The shaft turns a valve's rotor seal and passes spring force to it. Datum: the face the springs push on; plus is toward the seal. Angles are about the axis.

- Disc springs (bore 10.2, outside 20) and thrust bearing (bore 10) below 0; bush, bore 10, from -13.8 to -23.8.
- Hub, bore 10, from -27 to -35.8; M4 set screws at -32.3, 150° and 240°, also locate it lengthwise.
- Housing bore 24.5 around the head.
- Bearing ring and lip seal, bore 16, between +6.5 and +11.3.
- Rotor seal at +11.3: four 2.5 mm pins, 3.5 deep, radius 5.75, at 45° and every 90°.
- Stop pin 3 x 10 at +4, 120°, reaching radius 15.5.
- Magnet 3 x 3 at +2.8, 300°, outer end at radius 11.3.
- Needle tube, 1.6 across, at radius 2.5, 0°. Its 2.7 mm spring rests at -9.7. Its guide, 2.8 across with a 4.4 x 1.5 head, fronts at -36 and must stop after moving 0.5 inward.

Loads: 2,800 N thrust, 5 N m. 1,000 a year.

Most surfaces share one axis, so the shaft is turned from 303 bar. The offset bores, flats and cross holes follow.

The stem is 9.97 mm, which runs in the 10 mm bush and slides into the hub. The head is 23 mm, free in the 24.5 mm housing and wider than the springs. A 15.95 mm step carries the ring and lip seal, and its end alone seats the rotor seal.

The needle's way is 2.9 mm from the seal end to -9.7, then 2 mm, then 2.9 mm again for the guide. The narrow middle leaves a shoulder for the spring. About 1 mm of wall remains outside the wide bores. Half of the stem's end is cut back 1.5 mm, so the guide's head meets that floor after 0.5 mm.

The set screws land in flats 4 mm long and closed at both ends, which fix the hub lengthwise. The stop pin's 2.98 mm hole grips it over 6 mm of the head.

The model, in OpenSCAD:

```openscad
// Shaft.

$fn = 96;

DOWEL_PRESS = 2.48;
EDGE = 0.3;
BODY_L = 22.5;
STOP_L = 9.5;
RING_L = 12;
THROW = 60;
WINDOW_AT = 90;
REED_AT = 300;
PORT_R = 2.5;
NOSE_L = 3.5;
FACE_T = 3;
HOLDER_L = 2;
SEAL_T = 3.2;
SEAL_PIN_R = 5.75;
SEAL_PINS = [45, 135, 225, 315];
SHAFT_D = 9.97;
STEM_L = 35.5;
HEAD_D = 23;
HEAD_L = 6.5;
STEP_D = 15.95;
STEP_L = 4.8;
FLAT_R = 4.5;  // the flats' ends locate the set screws
FLAT_W = 4;
SEAL_PIN_DEPTH = 3.5;
PIN_L = 10;
PIN_HOLE = 2.98;
PIN_REACH = 15.5;
PIN_Z = 4;
PIN_AT = WINDOW_AT + THROW / 2;
MAGNET_HOLE = 3.05;
MAGNET_R = 8.3;
MAGNET_Z = 2.8;
TUBE_HOLE = 2;
COIL_HOLE = 2.9;
COIL_HOLE_L = 21;
GUIDE_HOLE = 2.9;
GUIDE_HOLE_L = 8.5;
GUIDE_HEAD_L = 1.5;
HUB_Z = -30;
SET_SCREWS = [150, 240];
SET_SCREW_Z = 18.7;
RING_Z = BODY_L + STOP_L;
STATOR_Z = RING_Z + RING_L;
HOLDER_Z = STATOR_Z - NOSE_L - HOLDER_L;
FACE_Z = HOLDER_Z - FACE_T;
SEAL_Z = FACE_Z - SEAL_T;
HEAD_Z = SEAL_Z - STEP_L - HEAD_L;
FLAT_Z = HUB_Z + SET_SCREW_Z;

top = HEAD_L + STEP_L;
eps = 0.01;

// A place whose z points away from the axis.
module radial(angle, r, z) {
    rotate([0, 0, angle]) translate([r, 0, z]) rotate([0, 90, 0]) children();
}

module blank() {
    rotate_extrude()
        polygon([
            [0, -STEM_L],
            [SHAFT_D / 2 - EDGE, -STEM_L],
            [SHAFT_D / 2, -STEM_L + EDGE],
            [SHAFT_D / 2, 0],
            [HEAD_D / 2 - EDGE, 0],
            [HEAD_D / 2, EDGE],
            [HEAD_D / 2, HEAD_L - EDGE],
            [HEAD_D / 2 - EDGE, HEAD_L],
            [STEP_D / 2, HEAD_L],
            [STEP_D / 2, top - EDGE],
            [STEP_D / 2 - EDGE, top],
            [0, top]
        ]);
}

module shaft() {
    difference() {
        blank();

        translate([PORT_R, 0, -STEM_L - eps]) {
            cylinder(d = TUBE_HOLE, h = STEM_L + top + 2 * eps);
            cylinder(d = GUIDE_HOLE, h = GUIDE_HOLE_L + eps);
        }
        translate([PORT_R, 0, top - COIL_HOLE_L])
            cylinder(d = COIL_HOLE, h = COIL_HOLE_L + eps);

        // step for the guide's head
        translate([0, -SHAFT_D, -STEM_L - GUIDE_HEAD_L])
            cube([SHAFT_D, 2 * SHAFT_D, 2 * GUIDE_HEAD_L]);

        for (a = SET_SCREWS)
            radial(a, FLAT_R, FLAT_Z - HEAD_Z)
                translate([-FLAT_W / 2, -SHAFT_D / 2, 0])
                    cube([FLAT_W, SHAFT_D, SHAFT_D]);

        for (a = SEAL_PINS)
            rotate([0, 0, a])
                translate([SEAL_PIN_R, 0, top - SEAL_PIN_DEPTH])
                    cylinder(d = DOWEL_PRESS, h = SEAL_PIN_DEPTH + eps);

        radial(PIN_AT, PIN_REACH - PIN_L, PIN_Z)
            cylinder(d = PIN_HOLE, h = PIN_L);
        radial(REED_AT, MAGNET_R, MAGNET_Z)
            cylinder(d = MAGNET_HOLE, h = PIN_L);
    }
}

shaft();
```
